Requirements for the rear cover of a robot's elbow, behind which a small motor and the cable harness lie:
- Datum: the elbow's swing axis, at mid-width; x to the rear, z up.
- Seat: a flat face through x = 58.5 at z = 0, facing rearward and 13° up. M4 threads, measured down the face from that point and across: (−69, ±39) and (46, ±46).
- The elbow there is 122 mm wide. Its flat top, 66 mm wide, is at z = 88.5, with sloping shoulders.
- The motor, 40 mm square, ends at x = 69; its axis is at z = −26, 8 mm off the middle.
- The harness, 16 mm thick, bends out to 26 mm behind the seat. Its bracket and an earth terminal lie on the seat, from −80 to −52 down the face and from −26 to 18 across, up to 6 mm high.
- The elbow swings inside the upper arm: cheeks 70 mm to each side, and a roof 114 mm from the axis. From the cheek at −y a stop pad reaches in to 62.5 mm from the middle, 60 to 77 mm from the axis, and the elbow's side swings past it.
- Removed for service; V-0; IP40.
- Yearly need: 800.

As the elbow swings over a roof 114 mm away, the natural outside is a drum about the swing axis. I take a radius of 99 mm, which leaves 15 mm, and cut the drum off at the seat. The cover is then about 42 mm deep and holds the motor's end and the bends of the harness.

Its top follows the elbow's flat and shoulders, so the two meet without a step, and its long edges are rounded by 22 mm. It stays within the elbow's width, 10 mm from each cheek and 3 mm from the stop pad.

It is injection moulded in PC-ABS V0 with a wall of 2.5 mm, and 2.1 mm round the screws' notches. Everything draws square to the seat. The four screws lie in notches that open to the sides, with their heads on a 2.5 mm floor directly on the elbow, so the shell isn't bent when they are tightened.

CAD program (FreeCAD, mm):

```python
"""Elbow cover. The origin is the seat's point at x = 58.5, z = 0 of the brief; in the result x runs down the seat, y across it, and z square out of it, to the rear.

J3 is the elbow's swing axis, and J4 the forearm's own axis, 30 above it.
"""

import math
import FreeCAD as App
import Part
from FreeCAD import Vector


def polar(r, degrees, centre=(0, 0)):
    return Vector(centre[0] + r * math.cos(math.radians(degrees)), centre[1] + r * math.sin(math.radians(degrees)), 0)


ELBOW_OFFSET = 30
COVER_WALL = 2.5
OCTAGON = (61, 58.5, 33, 31)  # half width, half height, half of the top flat, half of the side flat
ELBOW_COVER_R = 99
ELBOW_BACK, ELBOW_BACK_TILT = 58.5, 13  # the seat of the elbow cover: its x at J3's height, its lean


def corners(*points):
    """The circles (x, y, r) that round the corners (x, y, r) of a convex counter-clockwise polygon."""
    circles = []
    for before, (x, y, r), after in zip((points[-1], *points), points, (*points[1:], points[0])):
        u, v = (Vector(p[0] - x, p[1] - y, 0).normalize() for p in (before, after))
        centre = Vector(x, y, 0) + (u + v) * (r / u.cross(v).Length)
        circles.append((centre.x, centre.y, r))
    return circles


def outline(circles, grow=0.0):
    """The face inside a band laid counter-clockwise round circles (x, y, r), grown by so much all round."""
    normals = [math.degrees(math.atan2(b[1] - a[1], b[0] - a[0]) - math.acos((a[2] - b[2]) / math.dist(a[:2], b[:2])))
               for a, b in zip(circles, (*circles[1:], circles[0]))]
    arcs = []
    for (x, y, r), enter, leave in zip(circles, (normals[-1], *normals), normals):
        sweep = (leave - enter) % 360
        arcs.append([polar(r + grow, enter + sweep * f, (x, y)) for f in (0, 0.5, 1)])
    edges = []
    for arc, following in zip(arcs, (*arcs[1:], arcs[0])):
        edges += [Part.Arc(*arc).toShape(), Part.LineSegment(arc[2], following[0]).toShape()]
    return Part.Face(Part.Wire(edges))


def spun(circles, grow=0.0):
    """A rounded section (r, y, corner) revolved about the y axis; what lies past the axis is left out."""
    section = outline(circles, grow).common(Part.makeBox(200, 200, 2, Vector(0, -100, -1))).Faces[0]
    drum = section.revolve(Vector(0, 0, 0), Vector(0, 1, 0), 360)
    return drum.rotated(Vector(0, 0, 0), Vector(0, 1, 0), 180)  # the seam lies away from the cover


CLEARANCE = {2.5: 2.9, 3: 3.4, 4: 4.5, 5: 5.5, 6: 6.6, 8: 9, 12: 13.5}
ELBOW_SEAT = App.Placement(Vector(ELBOW_BACK, 0, 0), App.Rotation(Vector(0, 1, 0), 90 - ELBOW_BACK_TILT))
J4_LINE = App.Placement(Vector(0, 0, ELBOW_OFFSET), App.Rotation(Vector(1, 1, 1), 120))  # about J3


def elbow_cover_skin(grow=0.0):
    """A slice of a drum about J3 with rounded edges, with its seat at z = 0."""
    half = OCTAGON[0]
    if grow:
        section = corners((-19, -half - 2, 4), (ELBOW_COVER_R, -half + 3, 22), (ELBOW_COVER_R, half - 3, 22), (-19, half + 2, 4))
    else:
        section = corners((-9, -half - 1.5, 1), (ELBOW_COVER_R, -half + 3, 22), (ELBOW_COVER_R, half - 3, 22), (-9, half + 1.5, 1))
    drum = spun(section, grow)
    top = outline(corners((-70, -130, 5), (70, -130, 5), (70, OCTAGON[3] - 8.8, 14), *[(s * OCTAGON[2], OCTAGON[1], 14) for s in (1, -1)], (-70, OCTAGON[3] - 8.8, 14)), grow)
    top = top.extrude(Vector(0, 0, 120)).transformed(J4_LINE.toMatrix())
    skin = drum.common(top).transformed(ELBOW_SEAT.inverse().toMatrix())
    return skin.common(Part.makeBox(300, 180, 90 - grow / 4, Vector(-150, -90, grow / 4)))


ELBOW_SCREWS = [(-69, -39), (-69, 39), (46, -46), (46, 46)]


def notch(at, grow=0.0):
    """The pocket of a screw, open toward the cover's edge."""
    x, y = at
    circles = [(x, y, 4.5), (x, y + math.copysign(22, y), 5.5)]
    z0, z1 = (-2 if grow > 0 else COVER_WALL), 50
    levels = [(z0, grow), (z1, grow + 0.03 * (z1 - z0))]
    return Part.makeLoft([outline(circles, g).OuterWire.translated(Vector(0, 0, z)) for z, g in levels], True, True)


# A cover's outside, and the room inside it
outside = elbow_cover_skin().cut([notch(at) for at in ELBOW_SCREWS])
room = elbow_cover_skin(-COVER_WALL).cut([notch(at, 2) for at in ELBOW_SCREWS])

holes = [Part.makeCylinder(CLEARANCE[4] / 2, COVER_WALL + 1, Vector(x, y, -1)) for x, y in ELBOW_SCREWS]
shell = outside.cut(room).cut(holes)

result = shell.removeSplitter()
Part.show(result)
```
